Eight RJ45 sockets (IEC 60603-7) in a row at 16 mm pitch, latches upwards, are to stand on a 1.6 mm circuit board behind a panel's face. Measured up from the board's top and back from the face's front, the body and the 0.2 metal screen round it must pass a window 128.6 wide between heights 1.2 and 15.8, in a face 1.5 thick; the board starts at depth 2. On both sides of each socket the screen has a spring finger, 2 high and centred at height 7.7, which turns back into the cavity to depth 6.3 and needs room out to 6.7 from the socket's middle. Each socket takes from behind a contact holder 11.6 wide and 0.9 thick, at height 0.8 and depths 11 to 17.5, whose eight tips, 0.48 wide at 1.02 pitch, rest at height 5.9 and depth 9.7 and are pushed down by up to 1.1. A latched plug is pulled with 50 N and each of the 64 contacts lifts with up to 2 N; the maker's moulding shop fills ribs half a millimetre thick only to about 1 mm, and 40,000 bodies are made a year.

A flame-retardant PBT with 30% glass is moulded with a front slide for the plug cavities and a rear slide for the latch rooms, holder grooves and combs. The cavities are 12.04 x 6.94 at the mouth, and half a degree of draft leaves 11.9 x 6.8 at the stop.

The latch catches behind two shoulders 1.9 high and 2.2 thick; 25 N on each is 6 MPa in shear. The contacts' lift adds up to 128 N. It acts on the plugs at a depth of about 8, and the three pegs stand at 13, so the body tips about its rear edge at 17.5 and pulls on the pegs with 128 x 9.5 / 4.5 = 270 N. They are heat-staked through the board and swell to 2.6, so each sees 90 N, or 17 MPa; the plastic breaks only above 100.

Comb teeth 1.05 deep keep the tips apart. A full 1.1 stroke just leaves them, so the slots flare from 0.58 to 0.78 at the open end and lead the tips back. The lower front edge steps back 1.7 to clear the face sheet. Pockets cored between the sockets keep the walls even.

CAD program (CadQuery, mm):

```python
"""Jack body. The moulding once its pegs are staked: they fill the board's holes, and have heads under it."""

from math import radians, tan
import cadquery as cq

DRAFT = 0.5
PORTS, PITCH = 8, 16
PORT_X = [(i - (PORTS - 1) / 2) * PITCH for i in range(PORTS)]
WEB_X = [x + PITCH / 2 for x in PORT_X[:-1]]
BOARD_T = 1.6
PEG_HOLE = 2.6
JACK_L, JACK_H, JACK_Y = 127.4, 15, 17.5
PLUG_W, PLUG_H, PLUG_Z, STOP_Y = 12.04, 6.94, 3.7, 8.5  # at the mouth; the draft leaves 11.9 x 6.8 at the stop
LATCH_W, LATCH_Z, KEY_W, KEY_Z, CATCH_Y = 6.3, 12.2, 4.06, 14.1, 2.4
PIN_PITCH = 1.02
PIN_X = {n: (4.5 - n) * PIN_PITCH for n in range(1, 9)}
CHIN = 1.7  # the block steps back under the window
WELL_W, WELL_Y, NOSE_Z = 8.8, 2.5, 7.2  # room for the contacts and the plug's nose
PASS_W, COMB_Z = 8.4, 4.85
COMB_SLOT = [(0.29, 5.9), (0.29, COMB_Z + 0.25), (0.39, COMB_Z)]  # with no plug in, each tip presses on its slot's roof
ROOM_W, ROOM_H, ROOM_Y = 13, 13.5, 10.2  # cored from the rear
LEDGE_GAP, LEDGE_H = 10, 2.5  # two grooved ledges in each room hold its contact carrier
GROOVE_W, GROOVE_H, GROOVE_Y = 13.5, 3.2, 6.9  # behind the shield's fingers
STAKE_D, STAKE_H = 4.6, 1.2  # heat-staked, against the plugs' pull and the contacts' lift
PEGS = [(x, 13) for x in WEB_X[::3]]  # the middle one locates, the outer ones stand in slots
CARRIER_W, CARRIER_T, CARRIER_Y, CARRIER_Z = 11.6, 0.9, 11, 0.8  # it stands clear of the solder joints
SHIELD_T = 0.2
SHIELD_R = 0.2
SPRING_Z = PLUG_Z + 4


def symmetric(half):
    """Corners on both sides of u = 0, from those on the right."""
    return [(-u, *rest) for u, *rest in reversed(half)] + half


def rounded(w, h, radius):
    """A rectangle with rounded corners."""
    return cq.Sketch().rect(w, h).vertices().fillet(radius)


def across(y):
    """The upright plane at depth y: sketches read (x, z), and its normal points to the front."""
    return cq.Workplane("XZ", origin=(0, y, 0))


def on_ports(z):
    return [(x, z) for x in PORT_X]


def plug_cavities():
    plugs = (
        across(SHIELD_T)
        .pushPoints(on_ports(PLUG_Z + PLUG_H / 2))
        .rect(PLUG_W, PLUG_H)
        .extrude(SHIELD_T - STOP_Y, taper=DRAFT)
    )
    grooves = (
        across(SHIELD_T)
        .pushPoints(on_ports(SPRING_Z))
        .rect(GROOVE_W, GROOVE_H)
        .extrude(SHIELD_T - GROOVE_Y, taper=DRAFT)
    )
    cavities = plugs.union(grooves)
    for w, top in ((LATCH_W, LATCH_Z), (KEY_W, KEY_Z)):  # keyway
        cavities = cavities.union(
            across(CATCH_Y)
            .pushPoints(on_ports((NOSE_Z + top) / 2))
            .rect(w, top - NOSE_Z)
            .extrude(CATCH_Y - SHIELD_T)
        )
    return cavities


def contact_wells():
    depth = STOP_Y + 0.1 - WELL_Y
    return (
        cq.Workplane("XY")
        .pushPoints(on_ports(WELL_Y + depth / 2))
        .rect(WELL_W, depth)
        .extrude(PLUG_Z + 0.1, taper=DRAFT)
    )


def make_jack_moulding():
    top = JACK_L / 2 - JACK_H * tan(radians(DRAFT))
    body = (
        across(SHIELD_T)
        .polyline(symmetric([(top, JACK_H), (JACK_L / 2, 0)]))
        .close()
        .extrude(SHIELD_T - JACK_Y)
        .faces("<Y")
        .edges("not <Z")
        .chamfer(SHIELD_R)
    )
    body = body.cut(cq.Workplane("XY").box(JACK_L, 2 * CHIN, 2 * CHIN))

    ends = [s * (PORT_X[-1] + 5.4) for s in (-1, 1)]
    for places, z, w, depth in ((WEB_X, 0, 4.4, 2.4), (WEB_X, 0, 1.8, 5.1), (WEB_X, JACK_H, 6.6, -3), (ends, JACK_H, 2.2, -3)):  # corings beside the ports
        body = body.cut(
            cq.Workplane("XY", origin=(0, 0, z))
            .pushPoints([(x, 5.7) for x in places])
            .placeSketch(rounded(w, 5.4, 0.6))
            .extrude(depth, taper=1)
        )

    body = body.cut(plug_cavities()).cut(contact_wells())

    for w, h, z, start in ((LATCH_W, KEY_Z - NOSE_Z, NOSE_Z, CATCH_Y), (ROOM_W, ROOM_H - LEDGE_H, LEDGE_H, ROOM_Y),
                           (LEDGE_GAP, 4 * LEDGE_H, -2 * LEDGE_H, ROOM_Y)):  # latch rooms and tail rooms
        grow = 2 * (JACK_Y - start) * tan(radians(DRAFT))
        body = body.cut(
            across(JACK_Y)
            .pushPoints(on_ports(z + h / 2))
            .placeSketch(rounded(w + grow, h + grow, 0.4))
            .extrude(JACK_Y - start, taper=DRAFT)
        )

    body = body.cut(  # grooves for the carriers
        across(JACK_Y)
        .pushPoints(on_ports(CARRIER_Z + CARRIER_T / 2))
        .rect(CARRIER_W, CARRIER_T)
        .extrude(JACK_Y - CARRIER_Y)
    )

    slots = [(x + u, v) for x in sorted(PIN_X.values()) for u, v in symmetric(COMB_SLOT)]
    comb = [(-PASS_W / 2, 0), (-PASS_W / 2, COMB_Z), *slots, (PASS_W / 2, COMB_Z), (PASS_W / 2, 0)]
    combs = across(ROOM_Y)
    for x in PORT_X:
        combs = combs.polyline([(x + u, v) for u, v in comb]).close()
    return body.cut(combs.extrude(ROOM_Y - STOP_Y + 1))


peg = (
    cq.Workplane("XZ")
    .polyline([
        (0, 0),
        (PEG_HOLE / 2, 0),
        (PEG_HOLE / 2, -BOARD_T),
        (STAKE_D / 2, -BOARD_T),
        (STAKE_D / 2 - 0.5, -BOARD_T - STAKE_H),
        (0, -BOARD_T - STAKE_H),
    ])
    .close()
    .revolve(360, (0, 0, 0), (0, 1, 0))
)

body = make_jack_moulding()
for x, y in PEGS:
    body = body.union(peg.translate((x, y, 0)))

result = body
```
